- Bearing for one leg of a hinged clamp that holds down the cap of a pressurised glue syringe.
- Datum: the flat side of the heated head, to which the pivot is screwed.
- Leg: aluminium, from 0.15 to 10.0 mm off the flat, with an 8.0 mm hole.
- Screw: M5 button head, 9.5 mm across, into the head's 6 mm wall.
- The screw must be fully tight while the leg still swings freely.
- Load: 750 N across the axis when the clamp is tightened. It swings 148 degrees at each syringe change, unloaded.
- Warm from the head; glue is wiped off with solvent. No grease.
- Two legs to a machine, so 600 a year.

A screw tightened on the leg itself would lock it. The bush takes the clamping force instead, so it must be longer than the leg's outer face is far from the flat. At 10.1 mm it stands 0.1 mm proud, and the leg has 0.25 mm of end clearance in all. The screw's 9.5 mm head overlaps the 8 mm hole and keeps the leg on.

The outside is 7.94 mm, which gives 0.06 mm of clearance. That swings freely when warm and does not let the clamp wobble much. Pressure under load is 750 / (7.94 x 9.85) = 9.6 MPa, low for a slow hinge without grease.

The 5.1 mm bore fits the screw closely and leaves a 1.4 mm wall. Stainless 303 turns well, resists the solvent and gives the aluminium leg a hard surface to run on. The piece is a plain tube, turned from bar and tumbled to remove burrs.

The part in OpenSCAD (millimetres):

```openscad
// Pivot bush.

$fn = 96;

SHELL_FLAT = 33;
BRIDGE_W = 86;
PIVOT_D = 8;

BUSH_R = (PIVOT_D - 0.06) / 2;
BUSH_L = BRIDGE_W / 2 - SHELL_FLAT + 0.1;
BUSH_PROFILE = [[2.55, 0], [BUSH_R, 0], [BUSH_R, BUSH_L], [2.55, BUSH_L]];

// Clamped to the shell by its screw; the bridge turns on it.
module pivot_bush() {
    rotate_extrude() polygon(BUSH_PROFILE);
}

pivot_bush();
```
